A robot's 4 mm steel floor plate, 952 mm long, narrows to 180 mm at mid-length. Two lengthwise members must stiffen it and carry the trays for battery and electronics.

- 400 a year, indoors
- Datum: floor plate's top face and centre. Members centred 75 mm to each side; the plate's edge is at 90 mm
- Trays rest 25 mm above the plate, on both members
- Tray screws are M5, entering 6 mm, at x = -232, -80, 40, 90 and 220 mm
- At worst, springs pull the floor up with 1,100 N at x = 115 mm and pivots press it down with 560 N at x = 225 mm, between castors at x = ±362.5 mm
- The members are joined to the plate for good

Half of the net 540 N is held at the front castors, which bends the middle of the floor with 270 x 362 = 98 N m. At the waist the bare plate has a section modulus of 180 x 4² / 6 = 480 mm³, so it would see 204 MPa and flex visibly. Flat bar on edge, 25 x 10 mm, fixes that and reaches the trays' height without spacers. With both bars welded on, the weakest section is at the tapped holes at x = 90 mm, where about 2,600 mm³ remain against 270 x 452 = 122 N m: 47 MPa.

S235 bar, sawn to 890 mm, needs no forming and welds to the floor. The 10 mm thickness leaves 2.5 mm beside each M5 thread. Threads are 11 mm deep in 15 mm drillings, so the screws never bottom and the holes stay blind.

The model, in build123d:

```python
"""Sill. The origin is the middle of its top face, 25 mm above the floor plate's top and 75 mm to the side of its centre."""

from build123d import *

DOWN = (Align.CENTER, Align.CENTER, Align.MAX)
SILL_L = 890
SILL_T = 10
SILL_H = 25
SILL_THREAD = 11
SILL_DRILL = 15
BATTERY_X = 155
TRAY_SCREWS = 130
PANEL_SCREW_X = (-232, -80, 40)
SILL_HOLES = [*PANEL_SCREW_X, BATTERY_X - TRAY_SCREWS / 2, BATTERY_X + TRAY_SCREWS / 2]

with BuildPart() as sill:
    Box(SILL_L, SILL_T, SILL_H, align=DOWN)
    with Locations(*[(x, 0) for x in SILL_HOLES]):
        Hole(5 / 2, SILL_THREAD)  # M5
        Hole(4.2 / 2, SILL_DRILL)

result = sill.part
```
